A toggle clamp presses work down through an M8 spindle carried by this arm. Measure from the rear pivot, forwards and up.
- The spindle must slide and lock anywhere from 55 to 125 mm ahead.
- Two pivots, at 0 and 24.5 mm ahead on one level, each take a hardened sleeve 8 mm across.
- Up to 36 mm ahead the arm runs between plates 6.4 mm apart, with 0.2 mm of play each side.
- The locked arm's underside is 9.5 mm below the pivots.
- A link lands on the arm's top, 6.5 mm above the pivots and 34 to 38 mm ahead, as the closed stop.
- The spindle's washers have flanges 15.8 mm apart that straddle the arm.
- Worst load: 700 N upwards on the spindle at its outermost place; allow 73 Nm at the front pivot.
- Presses take strip up to 4 mm; 20,000 a year.

A slot over 70 mm long would be slow to mill, so I let a bend make it. A 3 mm strip of C45 is wrapped into a hairpin 15 mm wide, with a 9 mm slot for the M8 spindle. The nose then has an inside radius of 4.5 mm, or 1.5 thicknesses. The spindle travels from 51 to 129 mm ahead.

The legs close into two touching tails, 6 mm thick together, which gives the 0.2 mm of side play up to 34.6 mm ahead. They close through sweeping bends with a 22 mm inside radius, because the moment is near its peak there. At 36 mm ahead these bends already stand out by 0.04 mm a side and leave only 0.16 mm of play, which misses the brief. JOGGLE_X must go from -39 to -40.5: the legs then touch from 36.1 mm ahead, and the spindle's travel starts at 52.4 mm, still short of the 55 mm asked.

The legs are 16 mm deep. At the front pivot the depth is 17.5 mm, less the 8 mm hole: 73 Nm over 253 mm³ is 290 MPa. The closing bends see more, an estimated 430 MPa still to be tested, so the arm is hardened and tempered after forming.

The part in CadQuery (millimetres):

```python
"""Arm. A hairpin whose tails close on each other.

The solid's origin is the rear pivot; forwards is -X and up is +Z.
P1, P3, P4 and ARM_Z are given from the front mounting hole of the clamp's base.
"""

from math import radians, sqrt, tan
import cadquery as cq

T = 3  # cold-rolled strip, within 0.08
P1 = (-1, 25)  # handle on base
P4 = (24.5, 49.5)  # arm in base
PAST_CENTRE = 1  # P3 locks this far behind P1, just past the toggle's dead centre
P3 = (P1[0] + PAST_CENTRE, P4[1])  # link on arm
BUSH_D = 8
ARM_Z, ARM_H, ARM_L = 40, 16, 136  # ARM_Z: its underside over the mounting holes
SLOT_W = 9  # ISO 273 medium for M8; it gives the nose a radius of 1.5 T
JOGGLE_X, JOGGLE_ANGLE = -39, 21  # where the legs would close if the bends were sharp
JOGGLE_R = 22  # sweeping bends, as the arm's moment is near its peak here
TAIL_RAMP, RAMP_R = 5, 6  # the tails rise to the pivots' height over this length
LINK_W = 14
ARM_TOP = ARM_Z + ARM_H
ARM_EDGES = (ARM_Z - P4[1], ARM_TOP - P4[1])  # from the pivots' height
ARM_HALF_W = SLOT_W / 2 + T
ARM_PITCH = P4[0] - P3[0]
NOSE_CENTRE = ARM_HALF_W - ARM_L
SLOT_END = JOGGLE_X - SLOT_W / 2 / tan(radians(JOGGLE_ANGLE))
LINK_FRONT = P1[0] - LINK_W / 2 - P4[0]  # on the arm

# One leg with half the nose, its joggle still sharp
mitre = T / 2 * tan(radians(JOGGLE_ANGLE / 2))
c45 = sqrt(0.5)
leg = (
    cq.Workplane("XY")
    .moveTo(NOSE_CENTRE - ARM_HALF_W, 0)
    .threePointArc((NOSE_CENTRE - ARM_HALF_W * c45, ARM_HALF_W * c45), (NOSE_CENTRE, ARM_HALF_W))
    .lineTo(SLOT_END + mitre, ARM_HALF_W)
    .lineTo(JOGGLE_X + mitre, T)
    .lineTo(ARM_H, T)
    .lineTo(ARM_H, 0)
    .lineTo(JOGGLE_X - mitre, 0)
    .lineTo(SLOT_END - mitre, SLOT_W / 2)
    .lineTo(NOSE_CENTRE, SLOT_W / 2)
    .threePointArc((NOSE_CENTRE - SLOT_W / 2 * c45, SLOT_W / 2 * c45), (NOSE_CENTRE - SLOT_W / 2, 0))
    .close()
    .extrude(ARM_H, both=True)
)

# The joggle's bends, inside and outside
for x, y, r in [
    (SLOT_END + mitre, ARM_HALF_W, JOGGLE_R + T),
    (SLOT_END - mitre, SLOT_W / 2, JOGGLE_R),
    (JOGGLE_X + mitre, T, JOGGLE_R),
    (JOGGLE_X - mitre, 0, JOGGLE_R + T),
]:
    leg = leg.edges("|Z").edges(cq.selectors.NearestToPointSelector((x, y, 0))).fillet(r)

# Side view, with the ramps' corners rounded
side = (
    cq.Workplane("XZ")
    .moveTo(-ARM_L - T, ARM_EDGES[0])
    .lineTo(TAIL_RAMP - ARM_PITCH, ARM_EDGES[0])
    .lineTo(2 * TAIL_RAMP - ARM_PITCH, -ARM_H / 2)
    .lineTo(0, -ARM_H / 2)
    .threePointArc((ARM_H / 2, 0), (0, ARM_H / 2))
    .lineTo(LINK_FRONT + TAIL_RAMP, ARM_H / 2)
    .lineTo(LINK_FRONT, ARM_EDGES[1])
    .lineTo(-ARM_L - T, ARM_EDGES[1])
    .close()
    .extrude(2 * ARM_HALF_W, both=True)
    .edges("|Y")
    .edges(cq.selectors.BoxSelector((LINK_FRONT - 1, -1, -ARM_H), (-1, 1, ARM_H)))
    .fillet(RAMP_R)
)
bores = (
    cq.Workplane("XZ")
    .pushPoints([(0, 0), (-ARM_PITCH, 0)])
    .circle(BUSH_D / 2)
    .extrude(3 * ARM_HALF_W, both=True)
)

result = leg.union(leg.mirror("XZ")).intersect(side).cut(bores)
```
